- Holds the front bearing of a 28 mm drive tube deep inside a robot's wrist neck, right behind a mitre gear.
- Datum: the neck's rear face, measured toward the gear.
- Neck: a 54 mm machined bore from 85 to 125 mm, with a rough 57 mm bore before it. Four M4 threads on a 67 mm circle in the rear face.
- Behind the face is a recess of the forearm, 76 mm across and 11 deep.
- Bearing: 25 × 47 × 12, at 104 to 116 mm. It locates the tube both ways.
- Lip seal: 28 × 42 × 7, at 96 to 103 mm. The gear side is full of grease, and the forearm must stay dry.
- Load about 650 N across, at up to 2,270 rpm.
- 400 a year.

The bearing belongs close to its gear, but a screwdriver only reaches the neck's rear face. A long sleeve with a flange joins the two places.

It is turned from C45 hollow bar, 126 mm long. The flange is 75 mm across and 5 thick, and fits in the forearm's recess. The body is 53.98 mm, so it slides through the rough bore and is centred only by the 54 mm one, right round the bearing.

Bearing and seal go in from the gear end, so the bore steps down from 47 to 42 and then 38 mm. The tube has 5 mm of air all round in the last part. A shoulder and a circlip hold the bearing both ways. The wall is 3.5 mm round the bearing and 2.2 mm at the circlip's groove, which is ample for 650 N.

Grease could also creep past the outside. An O-ring of 2 mm cord, in a groove beside the seal, closes that way.

The part in FreeCAD (millimetres):

```python
"""Bearing quill. z runs along the forearm, from the elbow's axis toward the gear; the neck's rear face is at z = 848."""

import math
import FreeCAD as App
import Part
from FreeCAD import Vector

FOREARM_LENGTH = 1025
PLAY = 0.04
SQUEEZED = 0.8  # what is left of a gasket's or O-ring's thickness
LEAD = 0.4  # lead-in chamfer
CLEAR = {3: 3.4, 4: 4.5, 5: 5.5, 6: 6.6, 8: 9, 10: 11, 12: 13.5, 16: 17.5, 20: 22}


def polar(r, angle, about=(0, 0)):
    return about[0] + r * math.cos(math.radians(angle)), about[1] + r * math.sin(math.radians(angle))


def circle_of(d, count, first=0, about=(0, 0)):
    return [polar(d / 2, first + 360 * k / count, about) for k in range(count)]


NECK_Z = 853
LARGE_MITRE = (2.5, 20, 9, 22, 34, 60)  # module, teeth, face, bore, hub, mounting distance
SHIM = 1  # a pack behind each mitre gear, picked in steps of 0.05 to the measured mounting distance
LARGE_SEAT = LARGE_MITRE[5] + SHIM
FRONT_BEARING_Z = FOREARM_LENGTH - LARGE_SEAT - 12
QUILL_Z, QUILL_D, QUILL_SCREWS_AT, SLEEVE_FLANGE = NECK_Z - 5, 54, circle_of(67, 4, 45), 5
QUILL_START, QUILL_END = QUILL_Z - SLEEVE_FLANGE, FRONT_BEARING_Z + 17
QUILL_R = (QUILL_D - PLAY / 2) / 2
QUILL_OUTSIDE = [
    (75 / 2 - LEAD, QUILL_START),
    (75 / 2, QUILL_START + LEAD),
    (75 / 2, QUILL_Z),
    (QUILL_R, QUILL_Z),
    (QUILL_R, QUILL_END - LEAD),
    (QUILL_R - LEAD, QUILL_END),
]
QUILL_INSIDE = [
    (38 / 2 + LEAD, QUILL_START),
    (38 / 2, QUILL_START + LEAD),
    (38 / 2, FRONT_BEARING_Z - 8),
    (42 / 2, FRONT_BEARING_Z - 8),
    (42 / 2, FRONT_BEARING_Z),
    (47 / 2, FRONT_BEARING_Z),
    (47 / 2, QUILL_END - LEAD),
    (47 / 2 + LEAD, QUILL_END),
]
QUILL_RING_GROOVE = (QUILL_D - 4 * SQUEEZED, FRONT_BEARING_Z - 7.3, FRONT_BEARING_Z - 4.7)
QUILL_GROOVE = (49.5, FRONT_BEARING_Z + 12, FRONT_BEARING_Z + 13.85)  # DIN 472


def spin(profile):
    """Revolves a half section of corners (r, z) about the z axis."""
    points = [Vector(r, 0, z) for r, z in profile]
    face = Part.Face(Part.makePolygon(points + points[:1]))
    return face.revolve(Vector(0, 0, 0), Vector(0, 0, 1), 360)


def rod(d, z0, z1, at=(0, 0)):
    return Part.makeCylinder(d / 2, z1 - z0, Vector(at[0], at[1], z0))


quill = spin(QUILL_OUTSIDE + QUILL_INSIDE[::-1])
quill = quill.cut(rod(*QUILL_GROOVE))
ring_groove = rod(QUILL_D + 2, *QUILL_RING_GROOVE[1:]).cut(rod(*QUILL_RING_GROOVE))
quill = quill.cut(ring_groove)
for at in QUILL_SCREWS_AT:
    quill = quill.cut(rod(CLEAR[4], QUILL_START - 0.5, QUILL_Z + 0.5, at))

result = quill
Part.show(result)
```
